It hangs under a mower's blade motor and covers the blades at the sides and most of their circle from above. Datum: the spindle axis, in the plane of the blades; x forward, z up.

1. Blade tips run on radius 90 at 2,850 rpm. The disc reaches z 10.3, and the bosses of its hub z 15 out to radius 19. Above those bosses the hub is 14 across.
2. The motor's cup ends at z 24, with four M3 holes on radius 17 at 45° to x. Four screw heads, 5.6 across and 2.4 high, hang between them.
3. A rubber flange 1.8 thick, from radius 22.5 to 34, must be pressed to 1.5 against the cup.
4. Uncut grass enters from the front; clippings leave behind.
5. Caster wheels sweep radius 76 round (128, ±116). The mower's floor comes down to z 32 over the guard; behind x -107 the battery housing hangs down to z -5.
6. Wet grass, small stones, hose, 0 to 50 °C. 30,000 a year.

Stones and wet grass ask for something tough that takes up no water: PP-GF30, moulded with a 2.5 mm wall.

The guard is a horseshoe about 210 mm wide. Its sides hang 2 mm below the blade plane and clear the tips by about 10 mm. The front lip is raised 14 mm above the blades so that standing grass can enter, and the rear is open. The front is drawn in for the casters; tips pass up to 11 mm ahead of it.

Its top lies at z 22.5. A low ring and four pads stand 1.5 mm above that and meet the cup, so the screws squeeze the rubber to exactly 1.5 mm, and the ring centres it. Four holes make room for the other screw heads.

A collar hangs 3 mm down round the hub with about 1.1 mm of gap and slows grass on its way to the shaft. Eight radial ribs stiffen the top.

The model, in build123d:

```python
"""Guard. Origin on the spindle axis at ground level: the plane of the blades, z 0 in the brief, is z 50 here."""

import math
from build123d import *

def oblong(u0, u1, v0, v1, radius=0):
    """The corners of a rectangle, each with its radius."""
    return [(u0, v0, radius), (u1, v0, radius), (u1, v1, radius), (u0, v1, radius)]


THIN = 2.5
CUT_Z = 50
DISC_R = 62
HUB_D = 15
GUARD = [(83, 22, 60), (66, 56, 50), (56, 88, 14), (8, 107, 110), (-60, 101, 200), (-110, 89, 0)]  # x from the spindle, y, radius
GUARD_Z, GUARD_REAR = 70, -87
CUP_Z = 74
BLADE_MOTOR_PCD = 34


def both_sides(half):
    """A half outline (x, y, ...) and its mirror image, as one run of points."""
    other = [(p[0], -p[1], *p[2:]) for p in reversed(half) if p[1]]
    return other + list(half)


def polar(radius, count, start=0.0):
    return [(radius * math.cos(a), radius * math.sin(a)) for a in (math.radians(start + 360 * k / count) for k in range(count))]


def inset_polygon(corners, inset):
    """Corners (u, v, radius) of a polygon, moved inward; outer radii shrink and inner ones grow."""
    points = [Vector(c[0], c[1]) for c in corners]
    turn = math.copysign(1, sum(a.cross(b).Z for a, b in zip(points, points[1:] + points[:1])))
    moved = []
    for a, b, c, corner in zip(points[-1:] + points[:-1], points, points[1:] + points[:1], corners):
        into, out = (b - a).normalized(), (c - b).normalized()
        n1, n2 = Vector(-into.Y, into.X) * turn, Vector(-out.Y, out.X) * turn
        spot = b + (n1 + n2) * (inset / (1 + n1.dot(n2)))
        radius = corner[2] if len(corner) > 2 else 0
        moved.append((spot.X, spot.Y, radius and max(radius - math.copysign(1, into.cross(out).Z * turn) * inset, 0.3)))
    return moved


def lines_and_arcs(corners, inset=0.0, on=Plane.XY):
    """The edges of a closed polygon through corners (u, v, radius), in order."""
    corners = inset_polygon(corners, inset)
    points, ends = [Vector(c[0], c[1]) for c in corners], []
    for a, b, c, corner in zip(points[-1:] + points[:-1], points, points[1:] + points[:1], corners):
        back, ahead = (a - b).normalized(), (c - b).normalized()
        half = math.radians(back.get_angle(ahead)) / 2
        reach = corner[2] / math.tan(half)
        ends.append((b + back * reach, b + (back + ahead).normalized() * (corner[2] / math.sin(half) - corner[2]), b + ahead * reach) if corner[2] else (b, b, b))
    edges = []
    for arc, following in zip(ends, ends[1:] + ends[:1]):
        if (arc[0] - arc[2]).length > 1e-6:
            edges.append(Edge.make_three_point_arc(*map(on.from_local_coords, arc)))
        edges.append(Edge.make_line(on.from_local_coords(arc[2]), on.from_local_coords(following[0])))
    return edges


def outline(corners, inset=0.0, on=Plane.XY):
    return Wire(lines_and_arcs(corners, inset, on))


def drafted(corners, root, tip, draft=1.0, inset=0.0, on=Plane.XY):
    """An outline extruded from the level root to the level tip, narrowing by the draft angle."""
    taper = abs(tip - root) * math.tan(math.radians(draft))
    return Solid.make_loft([outline(corners, inset, on.offset(root)), outline(corners, inset + taper, on.offset(tip))], ruled=True)


def peg(at, d, root, tip, draft=1.0, on=Plane.XY):
    """A round boss or core pin, d across at the level root."""
    end = d / 2 - abs(tip - root) * math.tan(math.radians(draft))
    base = Plane(on.from_local_coords((at[0], at[1], root)), on.x_dir, on.z_dir * math.copysign(1, tip - root))
    return Solid.make_cone(d / 2, end, abs(tip - root), base) if draft else Solid.make_cylinder(d / 2, abs(tip - root), base)


def rib(a, b, root, tip, thick=1.6, draft=0.6, on=Plane.XY):
    """A straight rib from a to b, thick at the level root."""
    along = (Vector(*b) - Vector(*a)).normalized()
    side = Vector(-along.Y, along.X) * (thick / 2)
    return drafted([tuple(p)[:2] for p in (Vector(*a) - side, Vector(*b) - side, Vector(*b) + side, Vector(*a) + side)], root, tip, draft, on=on)


def guard_body(wall):
    plan, rim = both_sides(GUARD), CUT_Z - 2
    levels = [(rim - wall, wall - 0.3 * bool(wall)), (GUARD_Z - 4 - 0.45 * wall, 4 + 0.95 * wall), (GUARD_Z + THIN - wall, 12 + 0.35 * wall)]
    return Solid.make_loft([outline(plan, inset, Plane.XY.offset(z)) for z, inset in levels], ruled=True)


def guard_openings():
    """The horseshoe is open behind, and its front lip stands above the blades."""
    return [drafted(oblong(-200, GUARD_REAR - 1, -200, 200), 80, 10, -3), drafted([(40, -66), (58, -84), (100, -84), (100, 84), (58, 84), (40, 66)], GUARD_Z - 6, 40, -8)]


top = GUARD_Z + THIN
with BuildPart() as guard:
    add(guard_body(0))
    add([guard_body(THIN), *guard_openings()], mode=Mode.SUBTRACT)
    add([peg((0, 0), 44.2, top, CUP_Z, 0) - peg((0, 0), 40.6, top, CUP_Z, 0), *(peg(at, 7, top, CUP_Z, 0) for at in polar(BLADE_MOTOR_PCD / 2, 4, 45))])
    add(peg((0, 0), HUB_D + 5, GUARD_Z, GUARD_Z - 3, 2))  # labyrinth round the hub
    add([rib(a, b, GUARD_Z + 1, GUARD_Z - 3.5, 1.8) for a, b in zip(polar(HUB_D / 2 + 1.5, 8, 22.5), polar(DISC_R - 4, 8, 22.5))])
    add([peg((0, 0), HUB_D + 1, top, GUARD_Z - 3, -1.5), *(peg(at, 3.4, GUARD_Z, CUP_Z, 0) for at in polar(BLADE_MOTOR_PCD / 2, 4, 45))], mode=Mode.SUBTRACT)
    add([peg(at, 6.4, GUARD_Z, top, 0) for at in polar(BLADE_MOTOR_PCD / 2, 4)], mode=Mode.SUBTRACT)  # room for the heads of the motor's own screws

result = guard.part
```
